A driven wheel of a service robot slides up and down on a miniature profile rail, and this part holds the rail upright between two steel plates 114 mm apart. The datum is the middle of the rail's back. The rail is 15 mm wide and 112 mm long, with M3 screws at the middle and 40 mm above and below. Each plate has two 5.5 mm holes, 24 mm apart, 7 mm behind the rail's back. The tyre pushes up with 265 N, 75 mm outboard of the datum, and sideways with 160 N at the floor, 160 mm below the datum. A battery stands 22 mm behind the rail, and a moving arm passes 27 mm to one side of its centre line. Two go into each robot, 2,000 a year, and the carriages must run freely.

The wheel twists the rail with 265 × 0.075 + 160 × 0.16 = 45 N m. Held at both ends, the post sees about half of that in bending. On the section through a rail screw, 37 × 15²/6 = 1,390 mm³, this is 16 MPa, so 6061-T6 is ample and mills quickly.

The post is sawn from 40 × 16 mm flat bar. A seat 15.1 mm wide and 1 mm deep lines up the rail without a jig. The M3 threads are 9 mm deep, and 15 mm of metal stand behind the seat.

Each end has two M5 threads, 15 mm deep, so that the post cannot turn. They run alongside the outer rail threads, 12 mm off the centre line, and miss them. The seat and its threads are milled first, then the ends are faced to 114 mm, which sets the plates' distance.

CAD program (CadQuery, mm):

```python
"""Rail post. Origin in the middle of the rail's seat, with y up."""

import cadquery as cq

PLATE_Z = 98
PLATE_T = 5
PLATE_TOP = PLATE_Z + PLATE_T
DROOP = 15
CARRIER_BAR = 40
STOP_WASHER_T = 2
CARRIER_LOW = PLATE_TOP + STOP_WASHER_T + DROOP
CARRIER_HIGH = CARRIER_LOW + CARRIER_BAR
SPRING_L = 55
SPRING_SEAT = (20, 10.5, 2)  # ISO 7089 M10
TRAY_Z = CARRIER_HIGH + SPRING_SEAT[2] + SPRING_L
RAIL = (15, 112, 10)
RAIL_PITCH = 40
RAIL_SEAT = 1
RAIL_POST, RAIL_POST_PITCH, RAIL_SEAT_W = (40, TRAY_Z - PLATE_TOP, 16), 24, RAIL[0] + 0.1
PITCH = {3: 0.5, 5: 0.8}  # of threads
RUN_ON = 3  # a blind hole is drilled so many pitches past its thread
SIDES = (-1, 1)


def tapped(body, plane, points, d, depth):
    """A blind metric thread at each point, open at the plane."""
    return (
        body.copyWorkplane(cq.Workplane(plane))
        .pushPoints(points)
        .hole(d, depth)
        .pushPoints(points)
        .hole(d - PITCH[d], depth + RUN_ON * PITCH[d])
    )


RAIL_HOLES, RAIL_THREAD_L, RAIL_POST_THREAD_L = [(0, k * RAIL_PITCH) for k in (-1, 0, 1)], 9, 15
RAIL_POST_HOLES = [(x * RAIL_POST_PITCH / 2, 0) for x in SIDES]
RAIL_POST_ENDS = [
    cq.Plane(
        origin=(0, y * RAIL_POST[1] / 2, RAIL_SEAT - RAIL_POST[2] / 2),
        xDir=(1, 0, 0),
        normal=(0, y, 0),
    )
    for y in SIDES
]

bar = (
    cq.Workplane("XY")
    .box(*RAIL_POST)
    .translate((0, 0, RAIL_SEAT - RAIL_POST[2] / 2))
    .cut(cq.Workplane("XY").box(RAIL_SEAT_W, RAIL_POST[1], RAIL_SEAT, centered=(True, True, False)))
)
bar = tapped(bar, cq.Plane.XY(), RAIL_HOLES, 3, RAIL_THREAD_L)
for end in RAIL_POST_ENDS:
    bar = tapped(bar, end, RAIL_POST_HOLES, 5, RAIL_POST_THREAD_L)

result = bar
```
